Four lugs under a vehicle's steel lift frame each pass up to 7.7 kN from a push link into the frame's 12 mm plate. With the frame's underside and the pin's axis as datum, the 20 mm pin lies 13.2 mm below the underside; it is pressed in, and the link runs on it with its middle 11.5 mm outside the frame's side edge. When the frame is down, a moving arm's eye of 18 mm radius stands 40 mm beside the pin and 16.5 mm below it, in the lug's own plane. At one of the four lugs the arm has a second eye, of 21 mm radius, 9.1 mm beside the pin on the same side and 45.2 mm below it, and a straight flank joins the two eyes. The four pins have to line up on the finished frame. Use is indoors, at 1,200 lugs a year.

The link works beside the lug, so the pin tries to tilt in its seat, and this sets the thickness. With 20 mm of plate the moment is 7.7 kN x 21.5 mm = 166 N m, and the pressure at the seat's edge about 150 MPa. With 12 mm it would more than double.

The lug is laser-cut from S355 and welded under the frame, its outer face flush with the frame's side edge. Its lower end is round, with a radius of 17 mm. That leaves 7 mm beside and below the pin; above it 3.2 mm remain, backed by the plate. In the lowest position the arm's eye is about 8 mm away, but the flank of the arm with the second eye only 3 mm; both gaps grow as the frame rises. The upper end is cut straight and lies against the plate, so the link's push goes into the frame by contact and the weld mainly takes the tilting.

Welding would pull a finished bore out of line. The seat is therefore drilled and reamed through a jig after the lug is welded on.

The model, in OpenSCAD:

```openscad
// Lift lug. The pin's axis is the Z axis, and the frame's underside lies at y = 13.2.

$fn = 96;

STROKE = 60;
ARM_R = 70;
SHAFT_Z = 85;
ARM_T = 20;
LINK_BUSH = [20, 23, 16.5, 30, 1.5];
LINK_L = 110;
LIFT_Z = 178;
LUG_R = 17;
SWING = asin(STROKE / 2 / ARM_R);  // the arms swing so far each way from level
LUG_Z = SHAFT_Z - STROKE / 2 + sqrt(pow(LINK_L, 2) - pow(ARM_R - ARM_R * cos(SWING), 2));
eps = 0.01;

linear_extrude(ARM_T)
    difference() {
        union() {
            circle(LUG_R);
            translate([-LUG_R, 0])
                square([2 * LUG_R, LUG_R]);
        }
        translate([-LUG_R - eps, LIFT_Z - LUG_Z])
            square([2 * (LUG_R + eps), LUG_R]);
        circle(LINK_BUSH[0] / 2);
    }
```
